- Inner end of a clock spring: a flat cable that winds up and lets out as a drone's camera pans by ±323°.
- Datum: pan axis, z = 0 on the motor's upper face.
- Turning shaft: bore 5.5 mm, end at z = 1.7, with a ring magnet on it, hole 6 mm, up to z = 2.7.
- Fixed encoder round the axis: hole Ø7.1, top at z = 4.1.
- Flat cable: 13 mm wide on edge, 0.15 thick, 186 mm in the coil. It must never bend tighter than 5 mm radius where it moves. Its stiff inner tab is 8.5 × 13 × 0.8 mm.
- A fixed drum with a 25 mm bore bounds the coil from z = 7 up.
- Five round leads, a bundle of 3.7 mm, run from the tab down through the shaft.
- −20 to 50 °C; the cable's pull is below 0.01 N m.
- 20,000 a year.

Everything here nests round one axis, so most diameters follow from the inside out. The leads need a 3.8 mm bore. The stem round them is 5.45 mm and fits the shaft with room for adhesive, which leaves a wall of 0.7 mm. Unfilled nylon fills such a thin wall, and its surface is kind to the cable.

The stem is bonded 12 mm deep, and a shoulder on the magnet sets its height. A 6.4 mm neck passes the encoder with at least 0.3 mm all round.

Above, a flange 26 mm across carries the coil's lower edge, 0.5 mm below the drum. The hub has a radius of 5.5 mm, 37 times the cable's thickness. On it the 186 mm wind to 5.0 turns; let out in the drum they make 2.4. That is 2.6 turns of travel for the 1.8 needed.

The hub is hollow. One slot holds the tab's end, and a wider one opposite lets the cable bend out. That bend has a radius of only 1 mm, so epoxy holds it in the hub and it never moves.

The part in CadQuery (millimetres):

```python
"""Flex spool. Turns with the pan shaft: its stem is bonded in the bore, down to the shoulder that stands on the encoder's magnet. The flex winds on its hub. z = 0 on the pan motor."""

import math
import cadquery as cq


def tan(degrees):
    return math.tan(math.radians(degrees))


DRIVE_BORE = 5.5
FLEX_W = 13
FLEX_BEND_R = 1
FLEX_Z = 6.5
FLEX_HUB_R = 5.5
FLEX_ROOM_R = 12.5
FLEX_WALL = 1
FLEX_DRAFT = 0.6
SPOOL_SEAT_Z, SPOOL_STEM_D, SPOOL_STEM_L, SPOOL_NECK_D, SPOOL_BORE = 2.7, DRIVE_BORE - 0.05, 13, 6.4, 3.8
FLEX_END_T = 0.8
FLEX_TAB_AT = (1, -1)

hub, flange, stem, neck, bore, lean = FLEX_HUB_R, FLEX_ROOM_R + FLEX_WALL / 2, SPOOL_STEM_D / 2, SPOOL_NECK_D / 2, SPOOL_BORE / 2, tan(FLEX_DRAFT)
top, under, tip, end, root = FLEX_Z + FLEX_W, FLEX_Z - FLEX_WALL, SPOOL_SEAT_Z - SPOOL_STEM_L, stem - SPOOL_STEM_L * lean, FLEX_WALL / 2
slot, tab_y = FLEX_END_T + 0.2, FLEX_TAB_AT[1]
hub_inside, bore_top = hub - FLEX_WALL - FLEX_W * lean, bore + (FLEX_Z - tip) * lean


def drafted_slot(length, width, x, y):
    """A slot from the flange to the top of the hub, wider at the top."""
    spread = 2 * FLEX_W * lean
    return (
        cq.Workplane("XY", origin=(x, y, FLEX_Z))
        .rect(length, width)
        .workplane(offset=FLEX_W)
        .rect(length + spread, width + spread)
        .loft(ruled=True)
    )


spool = (
    cq.Workplane("YZ")
    .polyline([
        (bore, tip), (end - 0.2, tip), (end, tip + 0.6), (stem, SPOOL_SEAT_Z), (neck, SPOOL_SEAT_Z),
        (neck + 0.05, under), (flange, under), (flange - 0.02, FLEX_Z),
        (hub, FLEX_Z), (hub - FLEX_W * lean, top), (hub - FLEX_WALL, top), (hub_inside, FLEX_Z), (bore_top, FLEX_Z),
    ])
    .close()
    .revolve(360, (0, 0, 0), (0, 1, 0))
)
for edge_r, fillet_r in ((neck + 0.05, root), (hub, root / 2), (hub_inside, root), (bore_top, FLEX_WALL)):
    spool = (
        spool.edges("%CIRCLE")
        .filter(lambda e: abs(e.radius() - edge_r) < 1e-3)
        .fillet(fillet_r)
    )

spool = (
    spool
    .cut(drafted_slot(hub, slot, hub + FLEX_WALL, tab_y))  # holds the flex's tab
    .cut(drafted_slot(hub, slot + FLEX_BEND_R, -hub - FLEX_WALL / 2, tab_y - FLEX_BEND_R / 2))  # here the flex bends out onto the hub
)

result = spool
```
